Two ribs carry the curved screen under a granulator's rotor and swing down 38° for cleaning. y runs rearward from the rotor axis, z up from the floor; the axis is at z 538.2.

- Screen: outer radius 135 about the axis. Its flanges, 6 thick, lie 0.8 under the deck (z 465) and have notches starting at y ±133.2 to locate it.
- Pivot: 12 rod at y 195, z 450. A wall stands at y 212.
- Front: an upright sheet at y -185, from z 380 up. The clamp screw beyond it is at y -248.
- A cross bar joins the ribs at y 140 to 150, z 423 to 453.
- Across: 10.5 is free between the screen's last holes and the rib's outer face.
- The bin's back passes below, up to z 346.
- Jammed scrap presses 4,500 N down at y 0, at worst nearly all on one rib.
- 400 a year.

The rib is a beam between pivot and clamp screw, 443 apart, loaded under the screen. The moment there is 4,500 x 248 x 195/443 = 491 N m for both ribs.

I make it 10 thick, which covers no screen hole, and let its belly hang to z 360. That gives 43 of depth under the screen's lowest point, where the seat cuts deepest, and still clears the bin by 14. Each rib then sees 245 N m on 10 x 43²/6, or 79 MPa. A jam at one side nearly doubles this. S235 would then have a margin of only about 1.5, so I take S355, which keeps more than 2.

The upper edge is cut to radius 135 as the screen's seat. Two horns, 5 high, stand in the flange notches with 0.8 play.

The eye is rounded to 13 about the pivot, so it turns clear of the deck, 15 above, and of the wall, 17 behind.

The outline is laser cut. The 12.2 pivot hole is drilled through both ribs after welding, so that they line up.

The part in build123d (millimetres):

```python
"""Cradle rib."""

from math import acos, sin, tan
from build123d import *

BASE_TOP = 465
ROOF_Z = 380
PLATE_T = 15
DECK_Z = BASE_TOP + PLATE_T
BED_Z = DECK_Z + 1
BEARING_H = 57.2
AXIS_Z = BED_Z + BEARING_H
SCREEN_R = 130
SCREEN_T = 5
RIB_T = 10
APRON_Y = -185
SCREEN_FLANGE_T = 6
HORN_Y = 134
HORN_L = 16
HORN_H = 5
SCREEN_PLAY = 0.8
RIB_BELLY_Y, RIB_BELLY_Z, RIB_WAIST_Y = 50, 360, -150  # deepest under the screen's seat
RIB_EYE_R = 13
RIB_NECK = (20, 30)
RIB_TOP = BASE_TOP - SCREEN_PLAY - SCREEN_FLANGE_T
PIVOT = (195, 450)
PIVOT_HOLE = 12.2


def rounded_corners(points):
    """For each corner (u, v) or (u, v, radius), its point or the three points of its arc."""
    corners, arcs = [Vector(*p[:2]) for p in points], []
    for k, (point, here) in enumerate(zip(points, corners)):
        radius = point[2] if len(point) > 2 else 0
        if not radius:
            arcs.append([here])
            continue
        back, on = (corners[k - 1] - here).normalized(), (corners[(k + 1) % len(points)] - here).normalized()
        half = acos(back.dot(on)) / 2
        leg = radius / tan(half)
        arcs.append([here + back * leg, here + (back + on).normalized() * (radius / sin(half) - radius), here + on * leg])
    return arcs


def outline(points):
    """A face from corners (u, v) or (u, v, radius)."""
    arcs, edges = rounded_corners(points), []
    for arc, following in zip(arcs, arcs[1:] + arcs[:1]):
        if len(arc) == 3:
            edges.append(Edge.make_three_point_arc(*arc))
        if (following[0] - arc[-1]).length > 1e-6:
            edges.append(Edge.make_line(arc[-1], following[0]))
    return Face(Wire(edges))


def rect(u0, u1, v0, v1, radius=0):
    return outline([(u0, v0, radius), (u1, v0, radius), (u1, v1, radius), (u0, v1, radius)])


def discs(d, *centres):
    return [Pos(*c) * Face(Wire.make_circle(d / 2)) for c in centres or [(0, 0)]]


def pad(axis, sketch, start, end, mode=Mode.ADD, frame=Location()):
    """Extrudes a sketch along an axis; it is drawn in (y, z) for X, (x, z) for Y and (x, y) for Z."""
    plane, way = {"X": (Plane.YZ, 1), "Y": (Plane.XZ, -1), "Z": (Plane.XY, 1)}[axis]
    plane = Plane(frame * plane.offset(way * start).location)
    faces = sketch if isinstance(sketch, list) else [sketch]
    extrude([plane.location * face for face in faces], amount=way * (end - start), dir=plane.z_dir, mode=mode)


def cut(axis, sketch, start, end, frame=Location()):
    pad(axis, sketch, start, end, Mode.SUBTRACT, frame)


(y, z), r = PIVOT, RIB_EYE_R
with BuildPart() as p:
    pad("X", outline([(APRON_Y, ROOF_Z), (RIB_WAIST_Y, ROOF_Z, 40), *[(s * RIB_BELLY_Y, RIB_BELLY_Z, 40) for s in (-1, 1)], (y + r, z - 10, r), (y + r, z + r, r),
                      (y - RIB_NECK[0], z + r), (y - RIB_NECK[1], RIB_TOP), (APRON_Y, RIB_TOP)]), 0, RIB_T)
    pad("X", [rect(s * HORN_Y, s * (HORN_Y + HORN_L), RIB_TOP, RIB_TOP + HORN_H) for s in (-1, 1)], 0, RIB_T)  # horns locate the screen
    cut("X", discs(2 * (SCREEN_R + SCREEN_T), (0, AXIS_Z)), 0, RIB_T)
    cut("X", discs(PIVOT_HOLE, PIVOT), 0, RIB_T)

result = p.part
```
